The last gear unit of a robot sits in the nose of its wrist. This part holds it there and closes the gap to the turning tool side against water, to IP67.

All distances run forward from the machined nose face, which is 72 mm in diameter.

- Gear unit: fixed flange 62 mm in diameter, front face at 4 mm, with six M3 clearance holes on 55 mm; the threads are in the wrist behind it. Its fixed case is 48 mm in diameter up to 8 mm.
- Turning output: 45 mm in diameter, up to 15 mm. From there a 62 mm tool flange turns.
- An O-ring, 63 × 1.5 mm, lies in a recess of the nose face round the gear unit, 66 mm in diameter and 1 mm deep.
- A 45 × 65 × 4 mm lip seal is to run on the output.
- 400 a year.

One ring can clamp the gear unit, press the O-ring and carry the lip seal. I turn it from 6061-T6 tube, 72 mm outside to continue the nose, and paint it.

Inside, a web 3 mm thick bears on the gear unit's flange. It has a 48.4 mm bore round the case and six 3.4 mm holes. The screws pass web and flange into the wrist, so one set holds both pieces.

The ring starts 0.2 mm ahead of the nose face. If it touched there, the web might not clamp the flange. The O-ring seals that gap.

Ahead of the web, a 62 mm room 3 mm deep takes the screw heads. Then comes the seal's seat, 65 mm in diameter and 4 mm deep, whose 1.5 mm step stops the seal level with the tops of the heads. The ring is 13.8 mm long and ends 1 mm short of the tool flange.

CAD program (CadQuery, mm):

```python
"""Nose ring. z = 0 is its rear face, 0.2 mm ahead of the nose face; z points forward."""

import cadquery as cq

LEAD = 0.5  # lead-in chamfers
RELIEF = 0.2  # at a face that must not bear
NOSE_R = 36
REDUCER_6_CASE, REDUCER_6_FLANGE = 48, 62
REDUCER_6_CASE_BOLTS = (55, 6, 3)
NOSE_SEAL = (45, 65, 4)
CLEAR = {3: 3.4}

length = 14 - RELIEF
web_rear = 4 - RELIEF
web_front = 7 - RELIEF
seal_floor = length - NOSE_SEAL[2]

flange_r = REDUCER_6_FLANGE / 2
case_r = (REDUCER_6_CASE + 0.4) / 2
seal_r = NOSE_SEAL[1] / 2

profile = [
    # outside
    (NOSE_R - LEAD, 0),
    (NOSE_R, LEAD),
    (NOSE_R, length - LEAD),
    (NOSE_R - LEAD, length),
    # lip seal seat
    (seal_r + LEAD, length),
    (seal_r, length - LEAD),
    (seal_r, seal_floor),
    (flange_r + 0.3, seal_floor),
    (flange_r, seal_floor - 0.3),
    # web that is bolted to the reducer
    (flange_r, web_front),
    (case_r + LEAD, web_front),
    (case_r, web_front - LEAD),
    (case_r, web_rear + LEAD),
    (case_r + LEAD, web_rear),
    # reducer flange seat
    (flange_r, web_rear),
    (flange_r, LEAD),
    (flange_r + LEAD, 0),
]

ring = cq.Workplane("XZ").polyline(profile).close().revolve(360, (0, 0), (0, 1))

# reducer bolts
bolt_circle, count, bolt = REDUCER_6_CASE_BOLTS
bolt_holes = (
    cq.Workplane("XY")
    .workplane(offset=web_front)
    .polarArray(bolt_circle / 2, 180 / count, 360, count)
    .circle(CLEAR[bolt] / 2)
    .extrude(-3.5)
)

result = ring.cut(bolt_holes)
```
